- A finger on the drone's back must work a small switch deep inside, and a red lamp beside that switch must show through.
- Heights are from the top of the switch's plunger, on the button's axis. The plunger is 2 mm across and moves 0.25 mm at 1.6 N.
- The canopy has a round hole 9.1 mm across. Its collar ends at 9.6, and the outer skin is at about 12.2.
- Below it, the back panel has a cup 11.6 mm across with a ledge at 7.5. The ledge's opening is 8.2 mm across.
- The heights of the mouldings scatter by up to 0.3 mm, which must not press the switch.
- It must not fall out either way once the two covers are joined.
- Need: 50,000 a year.

The light has to pass through the same piece that the finger presses, so it is clear polycarbonate, moulded in one.

The cap is 8.8 mm across in the 9.1 mm hole and stands 12.4 mm above the switch, just proud of the skin. A central stem, 2.2 mm across at its tip, reaches the plunger. The cap is hollow round the stem, with a 1.2 mm top and a skirt about 1 mm thick. That keeps top and skirt nearly even and lets the lamp shine up inside. The stem is thicker, 2.5 mm where it meets the top, so a slight sink may show in the middle of the cap.

A flange 10.6 mm across keeps it captive between collar and ledge. At rest its top lies 0.35 mm under the collar, more than the 0.3 mm scatter, so a low canopy can't hold the switch down. Below it there is 0.65 mm to the ledge, so the switch completes its 0.25 mm first. The gate is on the flange, out of sight.

CAD program (FreeCAD, mm):

```python
"""Power button, about its own axis. Here z counts from the drone's feet: the top of the switch's plunger, the brief's zero, is at z = 43.8."""

import FreeCAD as App
import Part
from FreeCAD import Vector

BUTTON_PLAY = 0.35
BUTTON_D, BUTTON_TOP, BUTTON_SEAT = 8.8, 56.2, 53.4
BOARD_Z = 41.3
BOARD_T = 1


def turned(profile):
    """A solid of revolution about the Z axis, from (radius, z)."""
    points = [Vector(radius, 0, z) for radius, z in profile]
    face = Part.Face(Part.makePolygon(points + points[:1]))
    return face.revolve(Vector(0, 0, 0), Vector(0, 0, 1), 360)


r, seat, tip = BUTTON_D / 2, BUTTON_SEAT - BUTTON_PLAY, BOARD_Z + BOARD_T + 1.5
button = turned([(0, tip), (1.1, tip), (1.25, BUTTON_TOP - 1.2), (r - 1.1, BUTTON_TOP - 1.2), (r - 1.05, seat - 1.1), (r + 0.9, seat - 1.1),
                 (r + 0.9, seat), (r, seat), (r - 0.03, BUTTON_TOP), (0, BUTTON_TOP)])
rim = [e for e in button.Edges if isinstance(e.Curve, Part.Circle) and abs(e.CenterOfMass.z - BUTTON_TOP) < 0.01]
button = button.makeFillet(0.6, rim)

result = button
Part.show(result)
```
